Corner piece for a children's construction robot. Its main job is to stand the neck on the roof of the controller; the muzzle uses it too.

Datum: the corner line where the two outer faces meet, at mid-width. y runs along the roof, z up, x across.
- Roof: flat at z 0, rivet holes at x ±3, y 6 and 12.
- Neck plate: upright, its near face at y 3, its lower edge at z 6, holes at x ±3, z 9, and one at z 15, which is at x 3 on one side of the robot and at x -3 on the other.
- Rivets are 4 mm. They hold layers of 3 mm, and their heads, 5 across, stand 1.1 proud. Holes are recessed 5 mm across and 0.7 deep.

Pupils lift the robot by its head. With two brackets at the neck, each takes a moment of 34 N mm about y.

80,000 a year in white, and 40,000 more in a dark colour for the belly.

Rivet access shapes this piece more than strength does. It is an L of 3 mm ABS, 12 mm wide for two columns of holes, with legs of 15 mm on the roof and 18 mm upright.

The upright's first holes are at z 9. That leaves 3 mm between the roof leg and the neck plate's edge, so rivet heads 1.1 mm high fit under it. Lifted by the head, the section through two holes sees 34 / 24 = 1.4 MPa.

Moulding is the harder part, because the holes point in two directions. The tool opens along the roof leg, and a slide forms that leg's outer face and holes. The recesses on its inner face would lock the tool, so they run out to the free end as channels. That face also slopes 0.6 degrees, which leaves the leg 2.87 mm thick at its end.

The outer corner has a 1.5 mm chamfer and shallow recesses, and the free ends are rounded R3.

CAD program (CadQuery, mm):

```python
"""Angle bracket. Two holes wide. The short leg lies along y, the long one stands along z."""

import math
import cadquery as cq

PITCH = 6
PLATE_T = 3
HOLE_D = 4
RECESS_D = 5
RECESS_H, RELIEF_H = 0.7, 0.6  # with and without a hole; at 0.8 their thin rims would not fill
GRID_WALL = PLATE_T - RECESS_H  # a housing's wall, where a rivet's barbs catch behind it
DRAFT = 0.6  # degrees, on deep faces along a mould's pull
SHORT_LEG, LONG_LEG, BRACKET_CHAMFER = 15, 18, 1.5
SHORT_LEG_HOLES, LONG_LEG_HOLES = (6, 12), (9, 15)


def slope(degrees):
    return math.tan(math.radians(degrees))


def bores(plane, points, d, depth, start=0):
    """Round pockets from points on a plane, along its normal."""
    return cq.Workplane(plane).workplane(offset=start).pushPoints(points).circle(d / 2).extrude(depth)


columns, fall = (-PITCH / 2, PITCH / 2), (SHORT_LEG - PLATE_T) * slope(DRAFT)
bracket = (
    cq.Workplane("YZ")
    .polyline([(BRACKET_CHAMFER, 0), (SHORT_LEG, 0), (SHORT_LEG, PLATE_T - fall), (PLATE_T, PLATE_T),
               (PLATE_T, LONG_LEG), (0, LONG_LEG), (0, BRACKET_CHAMFER)])
    .close()
    .extrude(PITCH, both=True)
)
bracket = bracket.edges("|Z").edges(">Y").fillet(PITCH / 2)
bracket = bracket.edges("|Y").edges(">Z").fillet(PITCH / 2)

# Rivet holes: recessed at the mouth, and in the long leg on both faces
long_leg_points = [(z, x) for x in columns for z in LONG_LEG_HOLES]
short_leg_points = [(x, y) for x in columns for y in SHORT_LEG_HOLES]
bracket = (
    bracket
    .cut(bores("ZX", long_leg_points, RECESS_D, RECESS_H))
    .cut(bores("ZX", long_leg_points, HOLE_D, PLATE_T))
    .cut(bores("ZX", long_leg_points, RECESS_D, RECESS_H, start=GRID_WALL))
    .cut(bores("XY", short_leg_points, RECESS_D, RECESS_H))
    .cut(bores("XY", short_leg_points, HOLE_D, PLATE_T + 0.1))
)

# Inside the short leg the recesses run out as channels, so that this face draws along the leg
channels = (
    cq.Workplane(cq.Plane((0, SHORT_LEG_HOLES[0] - RECESS_D / 2, GRID_WALL), (1, 0, 0), (0, slope(DRAFT), 1)))
    .pushPoints([(x, PITCH + RECESS_D / 2) for x in columns])
    .slot2D(2 * PITCH + RECESS_D, RECESS_D, 90)
    .extrude(PLATE_T)
)
bracket = bracket.cut(channels)

# Shallow recesses at the corner, in line with the holes; a rivet's head stands 1.1 proud and is too high for them
reliefs = (
    cq.Workplane("ZX")
    .pushPoints([(0, x) for x in columns])
    .slot2D(PITCH + RECESS_D, RECESS_D)
    .extrude(RELIEF_H)
)
bracket = bracket.cut(reliefs).cut(bores("XY", [(x, 0) for x in columns], RECESS_D, RELIEF_H))

result = bracket
```
